This is the main spring of a prosthetic foot: it carries the leg and bends as the wearer rolls over the toe. Positions are from a point on the floor, x to the toe, z up.

1. It lies on a heel leaf: a flat through x 89, z 8, falling 8 degrees toward the toe. Two M8 bolts, 33.5 mm apart across the foot, clamp it there under 24 mm washers.
2. Through 0.5 mm insulating sheets, an adapter bears on the flat front of its upright end and rests on its top, at x -14, z 155, leaning back 1 degree. M8 bolts cross it 13.5 and 51.5 mm below the top; the clamp reaches 59 mm down.
3. It takes 2,065 N upward at x 150, and three quarters of that on one side.
4. The toe gives at least 15 mm under 900 N and follows side slopes of 8 degrees.
5. Room: x up to 178, 72 mm wide.
6. Outdoor use, light weight; 1,500 a year.

The part must be strong and soft at once, so it is a leaf of carbon and epoxy prepreg, cured in a heated matched mould, then drilled, trimmed and split.

Its thickness follows the moment: 10 mm in the shank, 6 mm at the heel bolts, 3.5 mm at the toe. Where the 45 mm bend begins, 2,065 N × 132 mm acts on 50.7 × 8 mm, which gives 504 MPa. The laminate bears about 900.

A 3 mm slot from the toe lets each side follow the ground. It ends in the lower adapter bolt's hole, where the clamp holds the laminate together. Each half keeps one heel bolt. Beside it, three quarters of the load gives 640 MPa on the net 24.2 × 6 mm, so extra lengthwise plies go in there.

The flat at the heel bolts is 26 mm long, enough for the washers. The shank holes are 9 mm, so the adapter can settle on the top end before the bolts are tightened. The long outer edges are rounded to 0.6 mm; the slot's stay square.

The model, in FreeCAD:

```python
"""Keel."""

import FreeCAD as App
import Part
from FreeCAD import Vector
import math

LAP_X = 90  # between the bolts
LAP_SLOPE = 8
LAP_HALF = 13
HEEL_BOLT_PITCH = 33.5
KEEL_BEND = ((315, -11), (45, -58), (74, -12))  # upper face, from the lap back to the shank
KEEL_TOE = ((210, 20.5),)  # upper face, from the lap forward
KEEL_T, SHANK_T, TOE_T = 6, 10, 3.5
SHANK_LENGTH = 77
SHANK_LEAN = 90 - LAP_SLOPE + sum(turn for _, turn in KEEL_BEND)  # it stands upright once the heel is raised in a shoe
TOE_X = 176
TOE_OUTLINE = ((24, 45), (48, 25), (77, 14), (335, 13))  # in plan, from the tip back to the midfoot
ANKLE_WIDTH, SHANK_TOP_WIDTH = 47, 39
SHANK_TAPER_LENGTH = 88
WAIST_R = 30
TOE_MOUTH_R = 1.5
EDGE_R = 0.6
SLOT_WIDTH = 3
BOLT_HOLE_D = 8.4  # ISO 273 fine, for the heel bolts
SHANK_HOLE_D = 9  # ISO 273 medium: the play lets the adapter's ledge seat on the keel
HEEL_T = 6.5
STEP_R = 1  # the lower edge of the heel leaf's square front end, on which the foot rolls over
BACK = 16.5  # from the adapter's axis to its back face
LEDGE = 1.5  # the adapter overhangs the keel's top end, and bears on it through an insulating sheet, SHIM_T thick
ADAPTER_BOLT_TOP, ADAPTER_BOLT_PITCH = 15.5, 38
ADAPTER_BOLTS_DOWN = (ADAPTER_BOLT_TOP, ADAPTER_BOLT_TOP + ADAPTER_BOLT_PITCH)
SHIM_T = 0.5
KEEL_TOP_DOWN = LEDGE + SHIM_T
FAR = 100


def turned(v, angle):
    """A vector turned about Z."""
    return App.Rotation(Vector(0, 0, 1), angle).multVec(v)


def trace(start, heading, arcs):
    """A chain of tangent arcs from start."""
    edges = []
    for radius, turn in arcs:
        centre = start + turned(heading, math.copysign(90, turn)) * radius
        middle = centre + turned(start - centre, turn / 2)
        end = centre + turned(start - centre, turn)
        edges.append(Part.Arc(start, middle, end).toShape())
        start, heading = end, turned(heading, turn)
    return edges


def spot(chain, share):
    """The point and the heading at a share of the length of a chain of arcs."""
    way = share * sum(e.Length for e in chain)
    while len(chain) > 1 and way > chain[0].Length:
        way -= chain[0].Length
        chain = chain[1:]
    at = chain[0].FirstParameter + way / chain[0].Curve.Radius
    return chain[0].valueAt(at), chain[0].tangentAt(at)


def underside(face, start_t, end_t, steps=12):
    """The lower face under an upper one. Plies drop off smoothly, so the thickness runs from start_t to end_t."""
    first, last = spot(face, 0)[1], spot(face, 1)[1]
    way = -90 if first.x > 0 else 90
    points = []
    for k in range(steps + 1):
        u = k / steps
        point, heading = spot(face, u)
        points.append(point + turned(heading, way) * (start_t + (end_t - start_t) * u * u * (3 - 2 * u)))
    curve = Part.BSplineCurve()
    curve.interpolate(Points=points, InitialTangent=first, FinalTangent=last)
    return curve


def upright(v):
    """A point or direction of the side view, in the foot's middle plane."""
    return Vector(v.x, 0, v.y)


def pos(x, y, z):
    return App.Placement(Vector(x, y, z), App.Rotation())


def tilt(angle):
    return App.Placement(Vector(), App.Rotation(Vector(0, 1, 0), angle))


LAP_Z = (
    (KEEL_T + HEEL_T - STEP_R) * math.cos(math.radians(LAP_SLOPE))
    + (LAP_HALF - STEP_R) * math.sin(math.radians(LAP_SLOPE))
    + STEP_R
)
ALONG_LAP = turned(Vector(1, 0, 0), -LAP_SLOPE)
LAP_REAR = Vector(LAP_X, LAP_Z, 0) - ALONG_LAP * LAP_HALF
LAP_FRONT = Vector(LAP_X, LAP_Z, 0) + ALONG_LAP * LAP_HALF
bend_face = trace(LAP_REAR, ALONG_LAP * -1, KEEL_BEND)
toe_face = trace(LAP_FRONT, ALONG_LAP, KEEL_TOE)
SHANK_FOOT, ALONG_SHANK = spot(bend_face, 1)
SHANK_TOP = SHANK_FOOT + ALONG_SHANK * SHANK_LENGTH
LAP = App.Placement(upright(Vector(LAP_X, LAP_Z, 0)), App.Rotation()) * tilt(LAP_SLOPE)
HEEL_BOLTS = [LAP * pos(0, side * HEEL_BOLT_PITCH / 2, 0) for side in (-1, 1)]
PYLON = App.Placement(upright(SHANK_TOP), App.Rotation()) * tilt(-SHANK_LEAN) * pos(BACK + SHIM_T, 0, KEEL_TOP_DOWN)
BACK_FACE = App.Placement(
    Vector(-BACK, 0, 0), App.Rotation(Vector(0, 0, -1), Vector(0, -1, 0), Vector(-1, 0, 0))
)  # on the adapter: x runs down, z out of the back
SHIM_AT = PYLON * BACK_FACE
SHANK_BACK = SHIM_AT * pos(0, 0, SHIM_T + SHANK_T)
SHANK_HOLES = [SHANK_BACK * pos(down, 0, 0) for down in ADAPTER_BOLTS_DOWN]  # the keel's slot ends in the lower one, inside the clamp
TOE_MOUTH = (TOE_OUTLINE[0][0], TOE_X, TOE_MOUTH_R, 1)


def make_face(edges):
    return Part.Face(Part.Wire(Part.sortEdges(edges)[0]))


def keel_profile():
    bend_under = underside(bend_face, KEEL_T, SHANK_T)
    toe_under = underside(toe_face, KEEL_T, TOE_T, steps=6)
    shank = Part.makePolygon([
        SHANK_FOOT,
        SHANK_TOP,
        bend_under.EndPoint + ALONG_SHANK * SHANK_LENGTH,
        bend_under.EndPoint,
    ])
    edges = bend_face + toe_face + shank.Edges + [
        bend_under.toShape(),
        toe_under.toShape(),
        Part.makeLine(LAP_REAR, LAP_FRONT),
        Part.makeLine(bend_under.StartPoint, toe_under.StartPoint),
        Part.makeLine(spot(toe_face, 1)[0], toe_under.EndPoint),
    ]
    profile = make_face(edges)
    profile.rotate(Vector(), Vector(1, 0, 0), 90)
    return profile


def half_plan(behind, width):
    """One side of a leaf in plan: the rear line, a waist, the straight midfoot and the toe that both leaves follow."""
    toe = trace(Vector(TOE_X, 0, 0), Vector(0, 1, 0), TOE_OUTLINE)
    toe_end, heading = spot(toe, 1)
    corner = Vector(behind, width / 2, 0)
    waist = toe_end + heading * ((corner.y - toe_end.y) / heading.y)
    turn = sum(t for _, t in TOE_OUTLINE) - 90
    waist_start = waist - heading * (WAIST_R * math.tan(math.radians(turn / 2)))
    waist_arc = trace(waist_start, heading, ((WAIST_R, -turn),))
    return toe + waist_arc + [
        Part.makeLine(toe_end, waist_start),
        Part.makeLine(spot(waist_arc, 1)[0], corner),
        Part.makeLine(corner, Vector(behind, 0, 0)),
    ]


def keel_side():
    return half_plan(SHANK_TOP.x - 2 * SHANK_T, ANKLE_WIDTH)


def plan(side):
    return make_face(side + [e.mirror(Vector(), Vector(0, 1, 0)) for e in side])


def mouth_centre(tip_r, tip_x, mouth_r, way):
    """The centre of the radius between the slot and a leaf's round tip. way: 1 at the toe, -1 at the tail."""
    y = SLOT_WIDTH / 2 + mouth_r
    return tip_x + way * (math.sqrt((tip_r - mouth_r) ** 2 - y**2) - tip_r), y


def slot_mouth(tip_r, tip_x, mouth_r, way):
    centre_x, centre_y = mouth_centre(tip_r, tip_x, mouth_r, way)
    corner = Vector(centre_x + way * mouth_r - mouth_r, -centre_y, -FAR)
    mouth = Part.makeBox(2 * mouth_r, 2 * centre_y, 2 * FAR, corner)
    for y in (centre_y, -centre_y):
        mouth = mouth.cut(Part.makeCylinder(mouth_r, 2 * FAR, Vector(centre_x, y, -FAR)))
    return mouth


def shank_taper(side):
    """What the taper takes off one side of the shank."""
    run_out = KEEL_TOP_DOWN + SHANK_TAPER_LENGTH
    outline = [
        (KEEL_TOP_DOWN, SHANK_TOP_WIDTH / 2),
        (run_out, ANKLE_WIDTH / 2),
        (run_out, FAR),
        (0, FAR),
        (0, SHANK_TOP_WIDTH / 2),
    ]
    points = [Vector(x, side * y, -2 * SHANK_T) for x, y in outline]
    taper = Part.Face(Part.makePolygon(points + points[:1])).extrude(Vector(0, 0, 4 * SHANK_T))
    return taper.transformed(SHIM_AT.toMatrix())


def hole(place, diameter, reach):
    cylinder = Part.makeCylinder(diameter / 2, 2 * reach, Vector(0, 0, -reach))
    return cylinder.transformed(place.toMatrix())


def middle_normal(face):
    u0, u1, v0, v1 = face.ParameterRange
    return face.normalAt((u0 + u1) / 2, (v0 + v1) / 2)


def rim_edges(part):
    """The edges where a leaf's upper and lower faces meet its trimmed sides."""
    sides, broad = [], []
    for f in part.Faces:
        if abs(middle_normal(f).y) > 0.01:
            sides.append(f)
        elif f.Area > 600:  # the square ends are smaller
            broad.extend(f.Edges)
    return [e for f in sides for e in f.Edges if any(e.isSame(b) for b in broad)]


def make_keel():
    profile = keel_profile()
    profile.translate(Vector(0, -FAR, 0))
    keel = profile.extrude(Vector(0, 2 * FAR, 0))

    outline = plan(keel_side())
    outline.translate(Vector(0, 0, -2 * FAR))
    keel = keel.common(outline.extrude(Vector(0, 0, 4 * FAR))).removeSplitter()

    for side in (-1, 1):
        keel = keel.cut(shank_taper(side))
    keel = keel.removeSplitter()
    keel = keel.makeFillet(EDGE_R, rim_edges(keel))

    slot = Part.makeBox(2 * FAR, SLOT_WIDTH, 5 * FAR, Vector(0, -SLOT_WIDTH / 2, -2.5 * FAR))
    keel = keel.cut(slot.transformed(SHANK_HOLES[-1].toMatrix()))
    keel = keel.cut(slot_mouth(*TOE_MOUTH))
    for place in HEEL_BOLTS:
        keel = keel.cut(hole(place, BOLT_HOLE_D, 2 * KEEL_T))
    for place in SHANK_HOLES:
        keel = keel.cut(hole(place, SHANK_HOLE_D, 2 * SHANK_T))
    return keel.removeSplitter()


result = make_keel()
Part.show(result)
```
